Please design the rotor shaft for a 24 V motor that turns at 2,430 rpm both ways. Positions run from the shaft's gear end.

- 0 to 11: pinion, 8 mm bore, pressed on.
- 13 to 21: ball bearing 12 x 28 x 8, fixed on the shaft.
- 24 to 54: magnet rotor, 15 mm bore, pressed on from the rear.
- 60 to 68: second bearing of the same size, pushed forward by a 60 N spring washer on its outer ring.
- 72 to 80: brake disc, 10 mm bore with a flat 4 mm off the axis; it must slide along the shaft.

The motor gives 2.5 N m at peak and the brake 3.2 N m. 1,500 a year.

The pieces go on from both ends, so the shaft steps down both ways from one collar. The collar is 17 mm across and lies between 21 and 24 mm: the front bearing stops against one side, the rotor against the other.

The torque is small. At the 8 mm end, 3.2 N m gives about 32 MPa of shear, so C45 is enough without hardening. I turn it from bar, mill the flat and grind the seats.

The pinion and rotor seats are 0.02 mm oversize and hold by their press. The front bearing seat is 12.01 mm, also tight. The rear one is 11.99 mm, so that its bearing can slide on and the spring washer can take up the play.

The tail is 9.96 mm and lets the brake disc move freely. Its flat is 11 mm long, which covers the disc's whole hub. Total length is 81 mm.

The part in CadQuery (millimetres):

```python
"""Motor shaft."""

import math
import cadquery as cq

WHEEL_Y = 1
HUB_L = 30
K6 = 0.01
MAIN_BEARING, COLLAR, OUTPUT_T = (30, 72, 30.2), (39, 0.8), 10  # the wheel's bearing and output shaft, in front of this shaft; their lengths only place the motor along the axle
SUN_W = 11
PRESS = 0.02
SUN_BORE = 8
RING_L = 29
FIT = 0.04
MOTOR_BEARING = (12, 28, 8)
FLANGE_T = 2
SHELL_L = 51
SHELL_STEP = 11
ROTOR_BORE = 15
SHIELD_T = 7
TAIL_D, TAIL_L, TAIL_FLAT, TAIL_FLAT_L = 10, 12, 4, 11
BEARING_Y = WHEEL_Y + HUB_L
CASE_Y = BEARING_Y + MAIN_BEARING[2]
OUTPUT_Y = CASE_Y + COLLAR[1] + OUTPUT_T
FLANGE_Y = OUTPUT_Y + RING_L
SHELL_Y = FLANGE_Y + FLANGE_T
STACK_Y = SHELL_Y + SHELL_STEP
SHIELD_Y = SHELL_Y + SHELL_L
TAIL_BEARING_Y = SHIELD_Y - 4
BRAKE_Y = SHIELD_Y + SHIELD_T
NOSE_AT = FLANGE_Y - SUN_W
MOTOR_SHAFT = [(0, 0), (SUN_BORE + PRESS, 0, 0.5), (SUN_BORE + PRESS, SUN_W), (MOTOR_BEARING[0] + K6, SUN_W, 0.5), (MOTOR_BEARING[0] + K6, SHELL_Y + MOTOR_BEARING[2] - NOSE_AT),
               (ROTOR_BORE + 2, SHELL_Y + MOTOR_BEARING[2] - NOSE_AT, 0.3), (ROTOR_BORE + 2, STACK_Y - NOSE_AT), (ROTOR_BORE + PRESS, STACK_Y - NOSE_AT), (ROTOR_BORE + PRESS, TAIL_BEARING_Y - NOSE_AT, 0.5),
               (MOTOR_BEARING[0] - 0.01, TAIL_BEARING_Y - NOSE_AT), (MOTOR_BEARING[0] - 0.01, BRAKE_Y - 2 - NOSE_AT, 0.5), (TAIL_D - FIT, BRAKE_Y - 2 - NOSE_AT),
               (TAIL_D - FIT, BRAKE_Y - 2 + TAIL_L - NOSE_AT, 0.5), (0, BRAKE_Y - 2 + TAIL_L - NOSE_AT)]


def toward(a, b, length):
    k = length / math.dist(a, b)
    return a[0] + k * (b[0] - a[0]), a[1] + k * (b[1] - a[1])


def broken(outline):
    """Radius and z of each corner of a turned outline, with its chamfers."""
    corners, points = [(p[0] / 2, p[1]) for p in outline], []
    for k, (corner, p) in enumerate(zip(corners, outline)):
        points += [toward(corner, corners[k - 1], p[2]), toward(corner, corners[(k + 1) % len(corners)], p[2])] if len(p) > 2 else [corner]
    return points


shaft = cq.Workplane("XZ").polyline(broken(MOTOR_SHAFT)).close().revolve(360, (0, 0), (0, 1))

# flat for the brake disc
flat = (
    cq.Workplane("XY")
    .box(TAIL_D, TAIL_D, TAIL_FLAT_L, centered=(False, True, False))
    .translate((TAIL_FLAT, 0, MOTOR_SHAFT[-1][1] - TAIL_FLAT_L))
)

result = shaft.cut(flat)
```
